The cockpit floor of a single-seat multicopter lies on 25 mm cross tubes whose tops share one plane. Measured aft from the front tube, they are at 0, 140, 220, 490 and 940 mm. In front, a plywood floor's upper face leaves this plane at −77 mm and rises forward at 16.5°; the plywood itself ends 46 mm up that slope, short of the plane, and a tube lies under it 76 mm up. An 80 kg pilot steps on this joint when boarding. A battery is fixed by M8 screws 195 mm either side of the centre line, at 0 and 140 mm, and its 30 mm relief vent must blow down through the floor at 150 mm to the craft's left, 70 mm aft. A height sensor hangs under the floor on two M3 screws 36 mm apart, on the centre line at 300 mm, and its lead comes up between them. Seat feet begin 274 mm from the centre line. Thirty floors are made a year.

I use one 5052 sheet, 1.5 mm thick, laser-cut and folded once. This alloy takes the bend without cracking, and the tubes do most of the carrying. The width is 540 mm, which leaves 4 mm to the seat feet.

The front needs most care, because a loose edge there would tip under a heel. The sheet is bent up by 16.5° and runs about 96 mm up the slope, so that it lies on the plywood for the last 50 mm, and three rivets go through the plywood into the tube below. Between the plywood's edge and the front cross tube the sheet bridges 122 mm alone. Two more hold it at the front cross tube, and three at the last one. The fold also stiffens the sheet across the step. Sag under a full heel load is still to be tested.

Strength already falls short there. If 80 kg on one heel, 785 N, bends a strip 150 mm wide in the middle of that bridge, the stress is 785 × 122 / 4 ÷ (150 × 1.5² / 6) = 426 MPa. A strip of 300 mm would still see 213 MPa, and 5052-H32 yields at about 190 MPa. So the sheet as drawn would stay dented where the pilot steps. It must be 3 mm thick, which brings the 426 MPa down to 106 MPa and adds 2.4 kg; the rivets must then grip 1.5 mm more.

The battery's screws have 9 mm holes, and its vent has 36 mm, so gas leaves freely below. The sensor's lead comes up through a 14 mm hole between its two screws. Corners are rounded to 15 mm.

The part in OpenSCAD (millimetres):

```openscad
// Floor. +x is the craft's left and +y is aft; the front cross tube lies at y = -420, and the flat part's underside at z = 0.

$fn = 96;
eps = 0.01;

TUBE_D = 25;
END_Y = 1170;
FRONT_BEND_Y = -520;
NOSE_LOW_Z = 465;
BELLY_Z = 272;
BOW_YS = [-420, 520];
HEEL_TUBE_AT = 620;
RIVET_HOLE_D = 4.2;
PLY_T = 6;
FLOOR_T = 1.5;
FLOOR_HALF = 270;
FLOOR_RIVET_XS = [-240, 0, 240];
FLOOR_BEND_R = 3;
FLOOR_CORNER_R = 15;
K_FACTOR = 0.38;
PACK_BOLT_X = 70;
PACK_BOLT_Y = 195;
RELIEF_AT = [0, 150];
RELIEF_HOLE_D = 36;
KNEE_PACK_Y = BOW_YS[0] + PACK_BOLT_X;
RANGER_AT = [0, -120];
RANGER_PITCH = 36;
RANGER_HOLE_D = 14;
M3_CLEARANCE = 3.4;
M8_CLEARANCE = 9;
BEND_STEPS = 12;

function corners(x, y) = [for (a = [-1, 1], b = [-1, 1]) [a * x, b * y]];

function allowance(angle, radius, thickness) =
    angle * PI / 180 * (radius + K_FACTOR * thickness);

// From the corner in which two outer faces would meet back to the bend's line in the blank.
function setback(angle, radius, thickness) =
    (radius + thickness) * tan(angle / 2) - allowance(angle, radius, thickness) / 2;

nose_run = [0, END_Y + FRONT_BEND_Y, BELLY_Z - NOSE_LOW_Z];
NOSE_WAY = nose_run / norm(nose_run);
FLOOR_Z = BELLY_Z + TUBE_D / 2;

RANGER_SCREWS = [for (x = [-RANGER_PITCH / 2, RANGER_PITCH / 2]) RANGER_AT + [x, 0]];

// Its front is bent up onto the plywood and riveted through it to the heel tube, so that it bears the pilot's step.
angle = asin(-NOSE_WAY[2]);
ply = [0, -END_Y, NOSE_LOW_Z] + (TUBE_D / 2 + PLY_T) * cross([1, 0, 0], NOSE_WAY);
corner = (FLOOR_Z - ply[2]) / NOSE_WAY[2];
bend_setback = setback(angle, FLOOR_BEND_R, FLOOR_T);
line = ply[1] + NOSE_WAY[1] * corner + bend_setback;
heel = line + bend_setback - (corner - HEEL_TUBE_AT);
front = heel - 20;
back = BOW_YS[1] + 15;

// The bend starts at y = root and takes up this width of the blank.
width = allowance(angle, FLOOR_BEND_R, FLOOR_T);
root = line + width / 2;
axis_z = FLOOR_T + FLOOR_BEND_R;
flange = root - width - front;

// A point in the side view: round the bend's axis by a, then straight on by run.
function bent(r, a, run = 0) =
    [root - r * sin(a) - run * cos(a), axis_z - r * cos(a) + run * sin(a)];

module holes(points, d) {
    for (p = points) translate(p) circle(d = d);
}

// What a floor lets through under a pack: four bolts and the relief vent.
module pack_holes() {
    holes(corners(PACK_BOLT_X, PACK_BOLT_Y), M8_CLEARANCE);
    holes([RELIEF_AT], RELIEF_HOLE_D);
}

// What rounds off the two corners of the end at y; way is the end's outward direction.
module corner_waste(y, way) {
    side = FLOOR_CORNER_R + eps;
    for (a = [-1, 1])
        translate([a * (FLOOR_HALF - FLOOR_CORNER_R), y - way * FLOOR_CORNER_R])
            difference() {
                translate([a * side / 2, way * side / 2]) square(side, center = true);
                circle(r = FLOOR_CORNER_R);
            }
}

module through_sheet() {
    translate([0, 0, -eps]) linear_extrude(FLOOR_T + 2 * eps) children();
}

// Carries what lies in the blank ahead of the bend up onto the flange.
module on_flange() {
    translate([0, root, axis_z])
        rotate([-angle, 0, 0])
            translate([0, width - root, -axis_z])
                children();
}

module bent_strip() {
    rotate([90, 0, 90])
        linear_extrude(2 * FLOOR_HALF, center = true)
            polygon(concat(
                [[back, 0], [back, FLOOR_T]],
                [for (i = [0 : BEND_STEPS]) bent(FLOOR_BEND_R, angle * i / BEND_STEPS)],
                [bent(FLOOR_BEND_R, angle, flange), bent(axis_z, angle, flange)],
                [for (i = [BEND_STEPS : -1 : 0]) bent(axis_z, angle * i / BEND_STEPS)]
            ));
}

difference() {
    bent_strip();

    through_sheet() {
        corner_waste(back, 1);
        holes([for (x = [FLOOR_RIVET_XS[0], FLOOR_RIVET_XS[2]]) [x, BOW_YS[0]]], RIVET_HOLE_D);
        holes([for (x = FLOOR_RIVET_XS) [x, BOW_YS[1]]], RIVET_HOLE_D);
        translate([0, KNEE_PACK_Y]) rotate(-90) pack_holes();
        holes(RANGER_SCREWS, M3_CLEARANCE);
        holes([RANGER_AT], RANGER_HOLE_D);
    }

    on_flange() through_sheet() {
        corner_waste(front, -1);
        holes([for (x = FLOOR_RIVET_XS) [x, heel]], RIVET_HOLE_D);
    }
}
```
